Two layers of steel strap, 9.5 to 19 mm wide and 0.38 to 0.63 mm thick, lie on a toothed gripper, and this wheel has to press on them and feed the upper one with at least 2.2 kN from a shaft torque of 46 Nm. The shaft has a hexagon 14.9 mm across flats and 16.8 mm across its turned corners, enters from one side, and runs 17.75 mm above the gripper, which the wheel must not touch when empty though it must still bite the thinnest pair. It turns clockwise, seen from where the shaft enters, between two flat faces 13.2 mm apart, presses with up to 9 kN, should draw narrow strap toward guides on the far side from that entry, and may dent the strap but not notch it right across; yearly need, 4,000.

The gripper's distance settles the diameter: 35 mm leaves a gap of 0.25 mm, a third of the thinnest pair. The pull is then 46 / 0.0175 = 2.6 kN.

Straight teeth would press a line across the strap. I cut ring grooves and then hob 66 teeth at a 15 degree helix, so the rim becomes seven rings of separate points, 1 mm high. From one ring to the next they shift by about 0.5 mm. The narrowest strap still covers five rings, and the helix is handed to steer it toward the guides.

At 12.5 mm wide the wheel has 0.7 mm of side room for setting the end play. The hexagon bore is broached right through, 15 mm across flats, and countersunk to 17 mm where the shaft enters.

The material is 16MnCr5, case-hardened 0.3 mm deep for hard points on a tough core, then blackened.

CAD program (FreeCAD, mm):

```python
"""Feedwheel."""

import FreeCAD as App
import Part
from FreeCAD import Vector
from math import cos, degrees, radians, sin, tan

WHEEL_Y = (-14.5, -2)
HEX = 15
WHEEL_D = 35  # it stands 0.25 off the gripper, a third of two layers of the thinnest strap
WHEEL_TEETH, WHEEL_HELIX, WHEEL_RINGS = 66, 15, 7  # ring grooves cut the teeth into staggered points; the left-hand helix steers strap to the guide pins
POINT_H, POINT_FLANK, POINT_TIP = 1, 25, (0.15, 0.35)  # the tip round the rim and across it
WHEEL_MOUTH = 17
WHEEL_W = WHEEL_Y[1] - WHEEL_Y[0]
RING_PITCH = WHEEL_W / WHEEL_RINGS
RING_Z = [(k + 0.5) * RING_PITCH for k in range(WHEEL_RINGS)]


def wheel_point():
    """One point of the wheel, on +x: the section of a tooth, crossed by that of a ring."""
    rim, sunk = WHEEL_D / 2, POINT_H + 0.05
    sections = []
    for tilt, tip in zip((WHEEL_HELIX, 90), POINT_TIP):
        root = tip / 2 + sunk * tan(radians(POINT_FLANK))
        outline = [(rim - sunk, -root), (rim, -tip / 2), (rim, tip / 2), (rim - sunk, root)]
        wire = Part.makePolygon([Vector(x, y, -RING_PITCH) for x, y in outline + outline[:1]])
        prism = Part.Face(wire).extrude(Vector(0, 0, 2 * RING_PITCH))
        sections.append(prism.rotated(Vector(0, 0, 0), Vector(1, 0, 0), tilt))
    tooth, ring = sections
    return tooth.common(ring).Solids[0]


def make_feedwheel():
    point, twist = wheel_point(), degrees(tan(radians(WHEEL_HELIX)) / (WHEEL_D / 2 - POINT_H / 2))
    corner = HEX / cos(radians(30)) / 2
    corners = [Vector(corner * cos(radians(60 * k)), corner * sin(radians(60 * k)), 0) for k in range(6)]
    hexagon = Part.Face(Part.makePolygon(corners + corners[:1])).extrude(Vector(0, 0, WHEEL_W))
    mouth = Part.makeCone(0, WHEEL_MOUTH / 2, WHEEL_MOUTH / 2, Vector(0, 0, WHEEL_W - WHEEL_MOUTH / 2))
    wheel = Part.makeCylinder(WHEEL_D / 2 - POINT_H, WHEEL_W).cut(hexagon).cut(mouth)
    points = [
        point.rotated(Vector(0, 0, 0), Vector(0, 0, 1), (k + 0.5) * 360 / WHEEL_TEETH - twist * z).translated(Vector(0, 0, z))
        for z in RING_Z
        for k in range(WHEEL_TEETH)
    ]
    return wheel.fuse(Part.makeCompound(points))


result = make_feedwheel()
Part.show(result)
```
